A robot arm's hub is bolted to its gearbox by seven M6 screws, whose heads are sunk in the hub's outer end. Compost dust and damp must be kept out of them, and the end is in plain view. This part covers it.

Datum: the centre of the hub's end face.
- The hub is 56 mm in diameter. Its end has a 0.5 mm chamfer, which leaves a flat face of 55 mm.
- The screw heads lie in 11 mm pockets on a 40 mm circle, 1 mm below the face.
- An M8 thread, 19 mm deep, is in the centre.
- The part swings with the arm at up to 700°/s and must not work loose. It carries no other load.
- It must come off with one common tool to reach the screws.

200 a year.

The pockets reach out to a 51 mm circle, so a plain disc of the hub's own 56 mm covers them and still has a flat ring of contact outside. The 1 mm chamfer on both edges leaves that ring 1.5 mm wide and hides any small step between the two pieces.

One countersunk M8 screw in the middle holds it. Its head needs 4.5 mm of depth, and at 8 mm thick the disc keeps 3.5 mm of straight hole beneath. An M8 x 25 then has 17 mm of thread, and with thread locker it stays put on a swinging arm.

Bare metal faces would keep out the dust but not the damp, which creeps between them, round the rim and past the screw. So the cap's inner face gets a thin film of waterproof grease before it is fitted, and a fresh one each time it has been off. I leave 4 mm bare round the hole, so that no grease is squeezed on to the M8 thread, where the locker needs clean metal. That still leaves 6 mm of greased face between there and the pockets.

I turn it from 6061 bar, part it off, face it, and drill and countersink it in a jig. Black anodising suits the damp. A pressed sheet cap would need a tool that 200 a year doesn't repay.

The part in FreeCAD (millimetres):

```python
"""Hub cap. The centre of the hub's end face is at (0, 0, -30), and the cap reaches outward from there to z = -38."""

import FreeCAD as App
import Part
from FreeCAD import Vector

HUB_D = 56
HUB_Z0 = -30
HUB_CAP_T = 8
CLEAR = {3: 3.4, 4: 4.5, 5: 5.5, 6: 6.6, 8: 9, 10: 11}


def section(outside, inside):
    """The half section of a round piece, to be revolved about Z."""
    points = [Vector(r, 0, z) for r, z in [*outside, *inside[::-1]]]
    return Part.Face(Part.makePolygon(points + points[:1]))


start = HUB_Z0 - HUB_CAP_T
d, edge = 8, 1

head, r = 1.12 * d, CLEAR[d] / 2  # ISO 10642
HUB_CAP_BORE = [(head, start), (r, start + head - r), (r, HUB_Z0)]

HUB_CAP_OUTSIDE = [  # the face at HUB_Z0 is greased before fitting, except for 4 mm round the hole
    (HUB_D / 2 - edge, start),
    (HUB_D / 2, start + edge),
    (HUB_D / 2, HUB_Z0 - edge),
    (HUB_D / 2 - edge, HUB_Z0),
]

cap = section(HUB_CAP_OUTSIDE, HUB_CAP_BORE).revolve(Vector(0, 0, 0), Vector(0, 0, 1), 360)

result = cap
Part.show(result)
```
